- This piece carries the motor module of a belt drive in a robot's forearm, and moves to tighten the belt.
- Datum: module axis on its seat plane; x toward the driven pulley, z toward the belt; mm.
- Module: 42 mm body passes through, 52 mm flange sits on z = 0. Four M2.5 screws on a 47 mm circle at 45 degrees reach 5.5 below the seat. A 2.5 mm dowel on the same circle, at 35 degrees, reaches 4 below it.
- Pocket in the forearm: x = -27.8 to 25, y = ±30.2, with corners rounded to 8; its floor can be set to suit. From z = -0.7 up it is also opened to 55.2 mm diameter, centred on the module axis in the middle of the travel, so that the flange clears the wall. M3 threads in the floor at (±16, ±26.5).
- Two M4 jack screws come through the wall at x = 25, at y = ±17.5 and z = -2.9, and push toward -x.
- Belt spans reach out to y = ±23.5.
- Adjustment: 1.2 either way. Belt pull 500 N, motor torque 11 N m.
- Dry indoor air; 100 a year.

A flat plate does this job: 6061-T6, 6.35 mm thick, cut by laser. The 42 mm bore is cut with stock and then bored in one set-up with the module's holes, because it centres the module.

The plate measures 47 x 59 mm. That leaves 0.7 mm on each side of the pocket, and 1.5 mm toward the jack screws in the middle of its travel. Four slots, 3.4 mm wide and 5.8 mm long, give the M3 clamp screws their 1.2 mm either way. Their 5.5 mm heads start at y = 23.75, just outside the belt.

Each jack screw presses with 250 N on the edge. In the middle only 2.5 mm of metal is left beside the bore, but at y = ±17.5 the plate is nearly 12 mm deep, so the screws bear where it is stiff. The module's threads go right through, and the dowel's hole is blind. The plate is anodised.

The part in build123d (millimetres):

```python
"""Motor slide."""

import math
from collections import namedtuple
from dataclasses import dataclass
from functools import cache
from build123d import *

PIN_PLAY = 0.03
PRESS = 0.02
LEAD_IN = 0.4
PITCH = {1.6: 0.35, 2: 0.4, 2.5: 0.45, 3: 0.5, 4: 0.7, 5: 0.8, 8: 1.25, 10: 1.5}
TAP_DRILL = {1.6: 1.25, 2: 1.6, 2.5: 2.05, 3: 2.5, 4: 3.3, 5: 4.2, 10: 8.5}
CLEARANCE = {1.6: 2, 2: 2.4, 2.5: 2.9, 3: 3.4, 4: 4.5, 5: 5.5}
CASE_DOWEL = (2.5, 8)
CASE_DOWEL_ANGLE = 125
DOWEL_SLOT = 1


@dataclass(frozen=True)
class Module:
    size: int
    flange_d: float
    body_d: float
    bore: float  # free for cables
    screw: float  # mounting thread
    screws: int
    screw_length: float
    plate: float  # thickness of the motor housing's flange
    ring: float  # and of the crossed roller bearing's outer ring
    gear_l: float  # of the reducer, from its race to the end of its bearing boss
    race_z: float  # face of the inner race
    face: float  # face of the output flange
    out_d: float
    out_screws: int
    out_length: float
    clamp: float  # thickness of the next link under the output screws
    journal: float
    bearing_d: float
    rotor_seat: float
    gap_d: float  # bore of the stator
    stack: float
    winding: float
    brake_d: float
    brake_h: float
    rated: float  # N m at the output
    peak: float
    motor_torque: float
    brake_torque: float
    socket: float  # angle of the drive board's outer socket
    lane: float  # and of the nearest gap between two mounting screws

    can_d = property(lambda m: m.body_d - 2 * CAN_WALL)
    mount_circle = property(lambda m: (m.flange_d + m.body_d) / 2)
    out_circle = property(lambda m: m.out_d - 8)
    ring_z = property(lambda m: m.plate + m.ring)
    tube_d = property(lambda m: m.bore + 2)
    tube_bore = property(lambda m: m.bore + 2 * LINER_WALL)
    hub_d = property(lambda m: m.bore + 9)
    boss_d = property(lambda m: m.bearing_d + 3)  # The bosses of both bearings reach in under the motor's end windings.
    front_z = property(lambda m: m.race_z - m.gear_l)  # end of the reducer's boss
    gear_z = property(lambda m: m.front_z + m.winding)  # and its back
    stack_z = property(lambda m: m.front_z - MOTOR_GAP)
    back_z = property(lambda m: m.stack_z - m.stack - MOTOR_GAP)  # end of the carrier's boss
    carrier_z = property(lambda m: m.back_z - m.winding)
    can_end = property(lambda m: m.carrier_z - CARRIER_SPIGOT)
    brake_z = property(lambda m: m.back_z - BEARING_WALL - 0.5)
    brake_end = property(lambda m: m.brake_z - m.brake_h)
    hexagon = property(lambda m: m.journal - 1.8)  # across the flats that drive the brake's disc
    encoder_z = property(lambda m: m.brake_end - ENCODER_GAP)
    board_z = property(lambda m: m.encoder_z - ENCODER_H - ENCODER_GAP - READ_HEAD[2])
    cover_z = property(lambda m: m.board_z - BOARD_T)
    rear = property(lambda m: m.cover_z - BOARD_ROOM - COVER_T)
    board_d = property(lambda m: m.body_d - 0.4)
    board_hole = property(lambda m: m.tube_d + 5)
    post_circle = property(lambda m: m.board_d - POST_W)
    ear_gap = property(lambda m: (m.face - m.rear + 6) / 2)  # half the room between the ears of a fork


CAN_WALL = 2
BEARING_WALL = 5
CARRIER_SPIGOT = 8
MOTOR_GAP = 0.5
ENCODER_H = 2.3
ENCODER_GAP = 0.4
READ_HEAD = (7.2, 8, 1.6)
BOARD_T = 1.2
BOARD_ROOM = 3.2
COVER_T = 1.4
POST_W = 6
LINER_WALL = 0.25
M11 = Module(11, 52, 42, 7, 2.5, 4, 16, 4, 6.5, 21, 11.5, 14.5, 38, 4, 12, 4, 15, 21, 17, 25, 9, 3, 31, 14, 8.9, 11, 0.19, 0.15, 240, 270)
A6_TURN = -90
SLIDE = (47, 59)
SLIDE_T = 6.35
SLIDE_TRAVEL = 1.2
SLIDE_ROUND = 8
SLIDE_SCREWS = tuple((sx * 16, sy * 26.5) for sx in (1, -1) for sy in (1, -1))  # Their heads pass beside the belt.


def polar(r, angle, z=0.0):
    return Vector(r * math.cos(math.radians(angle)), r * math.sin(math.radians(angle)), z)


def bolt_circle(d, count, z=0.0):
    """Evenly spaced points that straddle the x axis, which leaves it free for the cables."""
    return [polar(d / 2, (k + 0.5) * 360 / count, z) for k in range(count)]


def chamfered(profile):
    """The corners (radius, z) of a profile of (diameter, z) or (diameter, z, chamfer)."""
    points, out = [Vector(p[0] / 2, p[1]) for p in profile], []
    for k, (p, row) in enumerate(zip(points, profile)):
        ways = [(q - p).normalized() * row[2] for q in (points[k - 1], points[(k + 1) % len(points)])] if len(row) > 2 else [Vector()]
        out += [(round((p + w).X, 4), round((p + w).Y, 4)) for w in ways]
    return out


def half_section(profile):
    return Face(Wire.make_polygon([(r, 0, z) for r, z in chamfered(profile)]))


def outline(points, radius=0.0):
    """A polygon in the xy plane; radius rounds all corners, or each by its own."""
    radii = radius if isinstance(radius, (list, tuple)) else [radius] * len(points)
    corners, stops = [Vector(*p) for p in points], []
    for k, (p, r) in enumerate(zip(corners, radii)):
        u, v = ((q - p).normalized() for q in (corners[k - 1], corners[(k + 1) % len(corners)]))
        half = math.radians(u.get_angle(v)) / 2
        stops.append([p + u * (r / math.tan(half)), p + (u + v).normalized() * (r / math.sin(half) - r), p + v * (r / math.tan(half))] if r else [p])
    edges = []
    for here, there in zip(stops, stops[1:] + stops[:1]):
        edges += [Edge.make_three_point_arc(*here)] if len(here) > 1 else []
        edges += [Edge.make_line(here[-1], there[0])] if (here[-1] - there[0]).length > 1e-6 else []
    return Face(Wire(edges))


def rectangle(w, h, radius=0.0, at=(0, 0)):
    return outline([(at[0] + sx * w / 2, at[1] + sy * h / 2) for sx, sy in ((1, -1), (1, 1), (-1, 1), (-1, -1))], radius)


def disc(d, at=(0, 0)):
    return Face(Wire.make_circle(d / 2, Plane((*at, 0))))


def along_z(face, z0, z1):
    return Solid.extrude(Plane.XY.offset(z0) * face, (0, 0, z1 - z0))


def cut(*tools):
    for tool in tools:
        add(tool, mode=Mode.SUBTRACT)


Bore = namedtuple("Bore", "at along d depth tap thread seat sink ream slot", defaults=(0, 0, None, 0, False, None))  # slot: the way in which it is milled longer
UP, DOWN = Vector(0, 0, 1), Vector(0, 0, -1)


def tapped(at, along, d, thread, through=False):
    """A tapped hole; a blind one is drilled three pitches deeper."""
    return Bore(Vector(at), Vector(along), TAP_DRILL[d], thread + (0.2 if through else 3 * PITCH[d]), d, thread + 0.2 * through)


def reamed(at, along, d, depth, blind=False):
    return Bore(Vector(at), Vector(along), d, depth, thread=(depth - 0.6) * blind, ream=True)


def lead_in(d, at, out):
    """The chamfer at the mouth of a bore."""
    cone = half_section([(0, -LEAD_IN), (d, -LEAD_IN), (d + 2 * LEAD_IN + 0.4, 0.2), (0, 0.2)])
    return Solid.revolve(cone, 360, Axis.Z).moved(Plane(Vector(at), z_dir=out).location)


def slot_outline(hole):
    return rectangle(hole.d + DOWEL_SLOT, hole.d + PRESS, hole.d / 2)


def drill(holes):
    """Cuts holes with the points that their drills leave."""
    tools = []
    for h in holes:
        mouth = h.tap or h.d
        steps = [(h.seat[0], -0.5), (h.seat[0], h.seat[1]), (mouth, h.seat[1])] if h.seat else [(h.sink + 1, -0.5), (mouth, (h.sink - mouth) / 2)] if h.sink else [(mouth, -0.5)]
        steps += [(h.tap, h.thread), (h.d, h.thread)][:bool(h.tap) * (1 + (h.thread < h.depth))] + [(h.d, h.depth)] * (h.thread < h.depth)
        tool = Solid.revolve(half_section([(0, -0.5), *steps, (0, h.depth + 0.3 * h.d)]), 360, Axis.Z)
        tools.append(tool.moved(Plane(h.at, z_dir=h.along).location))
    add(tools, mode=Mode.SUBTRACT)
    cut(*(along_z(slot_outline(h), -0.5, h.thread).moved(Plane(h.at, h.slot, h.along).location) for h in holes if h.slot))


def case_dowel_point(m, z, turn=0):
    return polar(m.mount_circle / 2, CASE_DOWEL_ANGLE + turn, z)


def seat_holes(m, through=0.0, turns=(0,)):
    """The holes of a link that carries a module, in the module's coordinates: threads, and a dowel's hole for each way that it is turned."""
    screws = [tapped(p, DOWN, m.screw, through or m.screw_length - m.ring_z + 1.2, bool(through)) for p in bolt_circle(m.mount_circle, m.screws)]
    return screws + [reamed(case_dowel_point(m, 0, turn), DOWN, CASE_DOWEL[0] + PIN_PLAY, CASE_DOWEL[1] - m.plate + 1, True) for turn in sorted(set(turns))]


def slide_outline():
    return rectangle(*SLIDE, SLIDE_ROUND - 1)


def slide_slots():
    return [rectangle(CLEARANCE[3] + 2 * SLIDE_TRAVEL, CLEARANCE[3], CLEARANCE[3] / 2 - 0.001, p) for p in SLIDE_SCREWS]


def slide_holes():
    return seat_holes(M11, SLIDE_T, [A6_TURN])


@cache
def make_motor_slide():
    with BuildPart() as part:
        add(along_z(slide_outline() - slide_slots() - disc(M11.body_d), -SLIDE_T, 0))
        cut(lead_in(M11.body_d, (0, 0, 0), UP))
        drill(slide_holes())
    return part.part


result = make_motor_slide()
```
